Please design the body that carries a servo motor in front of a ball screw and encloses the coupling between them. 400 a year.

Datum: the screw's axis, and the bearing plate's face at 0.
- Coupling: 32 mm diameter. Its clamp screws lie 15.5 and 39 mm from the plate. Both are tightened with a hex key from the left, the second by the customer.
- Plate: spigot 22 mm, 3 high. Four M3 cap screws go through into the block behind, at (-21, ±8.5) and (12.5, ±7.5); they are put in from the motor's side, with heads 5.5 mm wide.
- Motor flange at 48 mm: spigot 41 mm, 2.5 high, M3 screws at (-16, ±17) and (21, ±12.5).
- The machine's surface lies 22.5 mm below the axis, give or take 0.2 mm, as the block behind is centred on the ball nut at assembly.

It takes 1.4 N m of motor torque and the weight of an overhung motor. Both spigots must end up on one axis. The module runs behind the machine's guard.

The motor runs true only if both centring bores share an axis, so they are bored to H7 in one set-up, from the motor's side. The piece is milled from 6061-T6 bar and anodised.

A 36 mm bore leaves 2 mm round the coupling and stops 4 mm short of the plate. That end wall holds the 22 mm bore and takes the four screws. The right pair's heads reach 14.6 + 2.75 = 17.3 mm from the axis and fit inside the 18 mm radius. The left pair stands 22.7 mm out, so each has a 6 mm access hole in the rim at the motor's end, which opens into the window.

The window in the left side is 40 × 25 mm. It runs from 4 to 44 mm, so both clamp screws come within reach when the coupling is turned toward it. It has no cover, and fingers can reach the turning coupling through it: the motor may run only with the machine's guard closed.

Outside, the body is 51 mm wide and 44.4 high, which keeps it 0.3 mm off the machine, and still 0.1 mm when the block sits 0.2 mm low. The flange's screws get M3 threads 8 mm deep.

The part in FreeCAD (millimetres):

```python
"""Coupling housing. Its face y = 0 lies on the bearing plate, its motor end at y = -48.
The screw's axis lies at x = 4, z = 0."""

import math
import FreeCAD as App
import Part
from FreeCAD import Vector

PITCH = {3: 0.5, 4: 0.7, 6: 1.0, 10: 1.5, 20: 1.0}
CLEARANCE = {3: 3.4, 4: 4.5}
COUNTERBORE = {3: 6, 4: 8}
TAP_RUN_OUT = 3  # pitches of core hole under a blind thread
DRILL_ANGLE = 140
LEAD_IN = 0.3  # chamfer of tapped and reamed mouths
EDGE = 0.5  # chamfer of bores, spigots and edges that show
SIZE = 45
HALF = SIZE / 2
AXIS_X = 4  # the screw's axis lies this far right of the program's origin
CENTRING_PLAY = 0.2  # the block behind can shift this much any way as it is centred
BLOCK_SLOPE_X = 22
BLOCK_TOP = HALF - CENTRING_PLAY - 0.1  # once centred, block and housing still stand clear of the mounting face
BEARING_D = 22
HOUSING_L, HOUSING_OUT, HOUSING_BEVEL, HOUSING_SLOPE_Z = 48, 28.5, 3, 19
HOUSING_BORE_D = 36
HOUSING_WALL = 4
HOUSING_SCREWS = [(x, k * z) for x, z in ((-17, 8.5), (16.5, 7.5)) for k in (-1, 1)]
WINDOW_H, WINDOW_R = 25, 4.5
FLANGE_SPIGOT_D, FLANGE_SPIGOT, FLANGE_THREAD_DEPTH = 41, 2.5, 8
FLANGE_SCREWS = [(x, k * z) for x, z in ((-12, 17), (25, 12.5)) for k in (-1, 1)]


def facing(point, way, seam=Vector(1, 0, 0)):
    """The place of a hole's mouth or a screw's seat, whose outside lies toward way.
    The seam of its round faces lies toward seam, square to way."""
    return App.Placement(Vector(*point), App.Rotation(seam, way.cross(seam), way, "ZXY"))


FRONT = Vector(0, -1, 0)
BACK = Vector(0, 1, 0)


def turned(points):
    """A body of revolution about z from its (radius, z) outline."""
    outline = [Vector(r, 0, z) for r, z in points]
    face = Part.Face(Part.makePolygon(outline + outline[:1]))
    return face.revolve(Vector(0, 0, 0), Vector(0, 0, 1), 360)


def point_length(d):
    return d / 2 / math.tan(math.radians(DRILL_ANGLE / 2))


def core_depth(d, depth):
    return depth + TAP_RUN_OUT * PITCH[d]


def tapped_hole(d, depth):
    """A blind thread with its lead-in, and the core hole under it."""
    r, core, floor = d / 2, (d - PITCH[d]) / 2, core_depth(d, depth)
    return turned([(0, 0), (r + LEAD_IN, 0), (r, -LEAD_IN), (r, -depth), (core, -depth), (core, -floor), (0, -floor - point_length(2 * core))])


def bore(d, depth, lead_in=0):
    """A flat-bottomed or through bore."""
    mouth = [(d / 2 + lead_in, 0), (d / 2, -lead_in)] if lead_in else [(d / 2, 0)]
    return turned([(0, 0), *mouth, (d / 2, -depth), (0, -depth)])


def placed(shape, placement):
    """The shape, moved to its place."""
    shape.Placement = placement
    return shape


def above_and_below(half):
    """An outline that is symmetric about z = 0, from its upper half."""
    return [*half, *((x, -z) for x, z in reversed(half))]


HOUSING_OUTLINE = above_and_below([(HOUSING_OUT, HOUSING_SLOPE_Z), (BLOCK_SLOPE_X, BLOCK_TOP), (HOUSING_BEVEL - HALF, BLOCK_TOP), (-HALF, BLOCK_TOP - HOUSING_BEVEL)])

outline = [Vector(x, 0, z) for x, z in HOUSING_OUTLINE]
housing = Part.Face(Part.makePolygon(outline + outline[:1])).extrude(Vector(0, -HOUSING_L, 0))

housing = housing.cut(placed(bore(HOUSING_BORE_D, HOUSING_L - HOUSING_WALL), facing((AXIS_X, -HOUSING_L, 0), FRONT)))
# the spigot's seam falls in the way to a left screw, so that it leaves no edge
seam_x, seam_z = HOUSING_SCREWS[0]
spigot_place = facing((AXIS_X, -HOUSING_L, 0), FRONT, Vector(seam_x - AXIS_X, 0, seam_z))
housing = housing.cut(placed(bore(FLANGE_SPIGOT_D, FLANGE_SPIGOT + LEAD_IN, LEAD_IN), spigot_place))
housing = housing.cut(placed(bore(BEARING_D, HOUSING_WALL, EDGE), facing((AXIS_X, 0, 0), BACK)))
for x, z in HOUSING_SCREWS:
    housing = housing.cut(placed(bore(CLEARANCE[3], HOUSING_WALL), facing((x, 0, z), BACK)))
for x, z in HOUSING_SCREWS[:2]:  # ways to the left screws
    way_place = facing((x, -HOUSING_L, z), FRONT, Vector(0, 0, -z))
    housing = housing.cut(placed(bore(COUNTERBORE[3], HOUSING_L - HOUSING_WALL), way_place))
for x, z in FLANGE_SCREWS:
    housing = housing.cut(placed(tapped_hole(3, FLANGE_THREAD_DEPTH), facing((x, -HOUSING_L, z), FRONT)))

# window to the clamp screws of both hubs
window = Part.makeBox(HALF + AXIS_X, HOUSING_L - 2 * HOUSING_WALL, WINDOW_H, Vector(-HALF, HOUSING_WALL - HOUSING_L, -WINDOW_H / 2))
window = window.makeFillet(WINDOW_R, [e for e in window.Edges if e.BoundBox.XLength > 1])
housing = housing.cut(window).removeSplitter()

window_rim = [
    e for e in housing.Edges
    if all(abs(v.X + HALF) < 1e-4 for v in e.Vertexes)
    and abs(e.CenterOfMass.z) < WINDOW_H / 2 + 1
    and -HOUSING_L + 1 < e.CenterOfMass.y < -1
]
housing = housing.makeChamfer(EDGE, window_rim)

result = housing
Part.show(result)
```
